An upright steel vessel of about 2 kg hangs on a thin cabinet wall, and this part joins them. Take the wall's face and the vessel's axis as datum. Two M5 studs stand out of the wall 57 mm to each side of the axis, on one level, and project 13.8 mm. The vessel's shell is 88.9 mm across, but its welded ends swell to a radius of 48.5 mm and must not touch the wall. Between the ends 133 mm of plain shell is free, and the studs are 36 mm above the lower end's edge. The cart is bumped over floor joints; allow three times the weight, 60 N, acting at the vessel's axis. The yearly number is 2,000.

The vessel needs a stiff foot that two nuts can hold, and it has to stand off the wall. A flat plate of S235 does both and can be welded to the shell where the two touch. Laser cutting gives its outline and holes in one step.

Thickness follows from the swollen ends. The shell's radius is 44.45 mm and the ends' is 48.5 mm, so the plate must exceed 4.1 mm. At 4.76 mm the ends clear the wall by 0.7 mm.

The plate is 132 mm long, which leaves 9 mm beyond each stud's centre, and has 5.5 mm holes for the M5 studs. A nut and washer still fit on the 9 mm of stud that remains.

It is 38 mm high. The bump's moment is 60 N × 49 mm = 2.9 N·m; over half the height that pulls the studs with about 155 N together.

CAD program (FreeCAD, mm):

```python
"""Separator strap."""

import FreeCAD as App
import Part
from FreeCAD import Vector

SIDES = (-1, 1)
BAR_T = 4.76
CLEAR = {2.5: 2.7, 3: 3.4, 4: 4.5, 5: 5.5, 6: 6.6, 8: 9, 12: 12.5}
SEP_STUD = 57


def rounded(length, width, height, radius):
    box = Part.makeBox(length, width, height, Vector(-length / 2, -width / 2, 0))
    corners = [e for e in box.Edges if e.BoundBox.ZLength > height / 2]
    return box.makeFillet(radius, corners)


strap = rounded(2 * SEP_STUD + 18, 38, BAR_T, 4)
holes = [Part.makeCylinder(CLEAR[5] / 2, BAR_T, Vector(s * SEP_STUD, 0, 0)) for s in SIDES]
strap = strap.cut(holes)

result = strap
Part.show(result)
```
